- Lies under the heads of the screws that fix a robot's cast aluminium lower arm to its shoulder reducer.
- Ten M10 cap screws of class 12.9 on a 96 circle, evenly spaced, each tightened to about 50 kN. Heads are 16 across.
- The arm's hub is A356, 14 thick there, with a flat round seat 120 across.
- In the seat's middle are a sealing cap, 32 across, and an M6 grease plug at radius 21.5. Both must stay free.
- The joint passes 1,500 N·m by friction and reverses all day.
- Oil mist; the place is open to view.
- Quantity: 300 a year.

A bare screw head bears on π/4 × (16² − 11²) = 106 mm². At 50 kN that is 470 N/mm², far more than cast A356 stands; the heads would sink in and the grip would fade.

A 5 mm steel ring spreads each head's load to about 26 mm across. Within the ring's width of 22 that is some 400 mm², and the pressure falls to 125 N/mm². The screws then keep their grip: 10 × 50 kN × 0.12 × 0.048 m = 2,900 N·m against the 1,500 needed.

One ring serves better than ten washers, because it bridges the spaces between the heads and cannot turn with a screw. It runs from 74 to 118 across, with the screw circle in the middle of its width. It clears the seat's edge by 1 mm and leaves cap and plug free.

C45 is hard enough under the heads as rolled. The ring is laser-cut with ten 11 mm holes, tumbled and blackened.

The model, in CadQuery:

```python
"""Shoulder ring."""

import math
import cadquery as cq

CLEARANCE = {3: 3.4, 4: 4.5, 5: 5.5, 6: 6.6, 8: 9.0, 10: 11.0, 12: 14.0, 16: 18.0}


class Bolts:
    def __init__(self, size, pcd, count):
        self.size = size
        self.pcd = pcd
        self.count = count

    @property
    def at(self):
        return [polar(self.pcd / 2, (k + 0.5) * 360 / self.count) for k in range(self.count)]


class Reducer:
    """A gear unit with its own output bearing and lip seal. Its case is seated on z = 0 and its output faces +z."""

    def __init__(self, out_bolts):
        self.out_bolts = out_bolts


def polar(r, degrees):
    return r * math.cos(math.radians(degrees)), r * math.sin(math.radians(degrees))


SHOULDER_UNIT = Reducer(out_bolts=Bolts(10, 96, 10))
HUB_RINGS, PRESSURE_T = {SHOULDER_UNIT: (118, 74)}, 5  # steel rings spread the output screws' load over the aluminium


def pressure_ring(unit):
    outside, bore = HUB_RINGS[unit]
    return (
        cq.Workplane("XY")
        .circle(outside / 2)
        .circle(bore / 2)
        .pushPoints(unit.out_bolts.at)
        .circle(CLEARANCE[unit.out_bolts.size] / 2)
        .extrude(PRESSURE_T)
    )


result = pressure_ring(SHOULDER_UNIT)
```
